- Guides one aluminium stage of a telescopic column inside the next. It sits in a corner at the foot of the outer sleeve, and the stage slides along it.
- Room between sleeve and stage: 2.5 mm, of which a 0.3 mm steel shim behind the pad takes part. Sleeve wall there: at least 2.9 mm. Running facet: 14 mm wide.
- Stages are 288 mm long and must slide 181 mm.
- Stop screws, 5 mm in diameter, stand 2 mm out of the stage, 5.5 mm from its end. They land on the pad's end with up to 28 N.
- Each sleeve has two of these pads. One starts 1 mm above the sleeve's edge and takes a stop screw on its top. The other starts 8.5 mm above the edge, which leaves room for a stop screw that meets it from below.
- Side force from springs opposite: about 20 N.
- It must stay put while the sleeves are nested; after that the stage shuts it in.
- Runs dry, indoors. 2,400 a year.

Acetal slides on anodised aluminium without grease, and 2,400 equal pieces a year justify a small mould.

Thickness is what the gap leaves: 2.5 − 0.3 = 2.2 mm. Length comes from the stroke. With the stage fully out, 107 mm remains inside; the stop screw takes 8 mm of it and 1 mm stays free at the sleeve's edge, so the pad is 98 mm long. The higher pad ends at 8.5 + 98 = 106.5 mm, still within the 107 mm. The longer it is, the less the stage can tip. At 10 mm wide it stays within the facet.

Each end has a 0.5 mm lead-in on the running side, and below that it is square. The stop screw meets that square part over about 1.5 mm of its height, so it cannot ride up on the lead-in.

Two pegs, 80 mm apart and 6.09 mm across, press into 6 mm holes. They are 2.8 mm long, so through the shim they end inside the sleeve's wall. They are hollow, because a solid peg would leave a sink mark in the running face.

The part in CadQuery (millimetres):

```python
"""Slide pad, drawn lying down: x runs up the column, z points to the stage, and z = 0 is the face on the shim."""

import cadquery as cq

PAD_W = 10
PAD_H = 98
PAD_T = 2.2
PEG_D = 6
PEG_L = 2.8
PEG_PITCH = 80
LEAD_IN = 0.5


def pad_strip():
    """A strip on two hollow pegs. Under their lead-ins its ends are square, for the stop screws."""
    strip = (
        cq.Workplane("XY")
        .box(PAD_H, PAD_W, PAD_T, centered=(True, True, False))
        .faces(">Z")
        .edges("|Y")
        .chamfer(LEAD_IN)
    )
    pegs = (
        cq.Workplane("XY")
        .rarray(PEG_PITCH, 1, 2, 1)
        .circle((PEG_D + 0.09) / 2)
        .circle(PEG_D / 4)
        .extrude(-PEG_L)
        .faces("<Z")
        .edges(cq.selectors.RadiusNthSelector(-1))
        .chamfer(0.3)
    )
    return strip.union(pegs)


result = pad_strip()
```
